The head of a manipulator's column is a fork of two upright cheeks, each 225 mm wide and 20 mm thick, with 160 mm between them. Design the plate that joins this fork to the column and lets it come off for transport or repair. Take the column's axis as datum. The column ends in a flat plate with M16 threads at ±95 mm along the cheeks and ±55 mm across them, and a 110 mm hole through which hoses rise. The joint carries 1.8 kNm along the cheeks, or 1.5 kNm across them when the arm is swung aside, with about 10 kN pressing down. Yearly quantity is 40.

Both cheeks weld onto a 230 mm square of S235, 20 mm thick, laser-cut. The square leaves 15 mm outside each cheek for the weld bead.

Four 17.5 mm holes take M16 screws at 190 × 110 mm. A 24 mm screw head then ends 13 mm short of the cheek, so the key and the inner weld both have room. The sideways case loads the screws most: 1.5 kNm / 0.11 m over two screws is 6.8 kN each, little for an M16.

That force bends the plate over the 25 mm between screw and cheek. On a strip 60 mm wide, 20 mm of thickness works at about 43 MPa. The 110 mm bore matches the column's, so hoses meet no step.

The part in OpenSCAD (millimetres):

```openscad
// Head plate.

$fn = 96;

head_side = 230;
head_t = 20;
head_bore = 110;
head_screws = [190, 110];
eps = 0.01;

function corners(w, h) = [for (x = [-1, 1], y = [-1, 1]) [x * w / 2, y * h / 2]];

module rounded_rectangle(w, h, radius) {
    offset(r = radius)
        square([w - 2 * radius, h - 2 * radius], center = true);
}

// Through holes of one diameter at the given places.
module holes(d, places, t) {
    for (p = places)
        translate([p[0], p[1], -eps])
            cylinder(d = d, h = t + 2 * eps);
}

difference() {
    linear_extrude(height = head_t)
        rounded_rectangle(head_side, head_side, 10);
    holes(17.5, corners(head_screws[0], head_screws[1]), head_t);
    holes(head_bore, [[0, 0]], head_t, $fn = 192);
}
```
